An air cylinder lifts a roller arm under a long tube. This pin joins the cylinder's rod fork to the arm's lever.

- Fork: 40 mm wide outside, 20.3 mm gap, 20 mm bores. Lever: 20 mm thick, 20 mm bore.
- Greatest cylinder force: 4.0 kN (80 mm bore at 0.8 MPa).
- The lever swings through 68 degrees, a few times per tube.
- Must come out with hand tools, from either side.
- Use the retaining clips already on the machine: DIN 6799 size 12, for shafts of 13 to 18 mm, 1.3 mm thick and 23 mm across. Washers of 17 x 30 x 3 mm are also to hand.
- Metal dust is about. 300 are needed a year.

The bores ask for 20 mm, but the clip fits at most an 18 mm shaft. So the pin has two diameters: a body of 19.92 mm, 40.6 mm long, and ends of 15.92 mm.

The step also solves a second problem. A 23 mm clip would barely cover a 20 mm bore, so a 30 mm washer goes between clip and fork. It sits against the step, which stands 0.3 mm proud of the fork on each side, so the joint cannot be pinched. The grooves are 12 mm in diameter and 1.5 mm wide, and the pin is 57.2 mm long overall.

Each groove starts 3.3 mm from the step, not 3 mm. ISO 7089 lets a 3 mm washer be 3.3 mm thick; with the 1.3 mm clip it then needs 4.6 mm beyond the step. A groove that started at 3 mm would end at 4.5 mm, and the clip would not go in; this one ends at 4.8 mm. That leaves 3.5 mm of pin beyond it.

In double shear the body sees 4,000 / (2 x 312 mm²) = 6.4 MPa, and bending adds about 26 MPa. C45 bar carries that easily. The pin is symmetrical, so it is turned from bar and goes in either way round.

CAD program (CadQuery, mm):

```python
"""Clevis pin."""

import cadquery as cq

PIN_D = 16
ROD_FORK_W = 40
ROD_PIN_D = 20

ROD_PIN_HALF, ROD_WASHER = ROD_FORK_W / 2 + 0.3, 3  # the clevis pin steps down at each end for a washer
CLIP_HALF = ROD_PIN_HALF + ROD_WASHER + 0.3  # half the length between the clips; the washer may be 0.3 thicker than its nominal 3
CLIP_GROOVE = 12
CLIP_T = 1.3
CLIP_PLAY = 0.2

radius, body, end = PIN_D / 2 - 0.04, ROD_PIN_D / 2 - 0.04, CLIP_HALF + 5
half = [
    (body, ROD_PIN_HALF - 0.5),
    (body - 0.5, ROD_PIN_HALF),
    (radius, ROD_PIN_HALF),
    (radius, end - 0.8),
    (radius - 0.8, end),
    (0, end),
]
profile = [(r, -z) for r, z in half[::-1]] + half

pin = cq.Workplane("XZ").polyline(profile).close().revolve(360, (0, 0), (0, 1))

groove_z = CLIP_HALF + (CLIP_T + CLIP_PLAY) / 2
grooves = (
    cq.Workplane("XZ")
    .pushPoints([(PIN_D / 2, -groove_z), (PIN_D / 2, groove_z)])
    .rect(PIN_D - CLIP_GROOVE, CLIP_T + CLIP_PLAY)
    .revolve(360, (0, 0), (0, 1))
)

result = pin.cut(grooves)
```
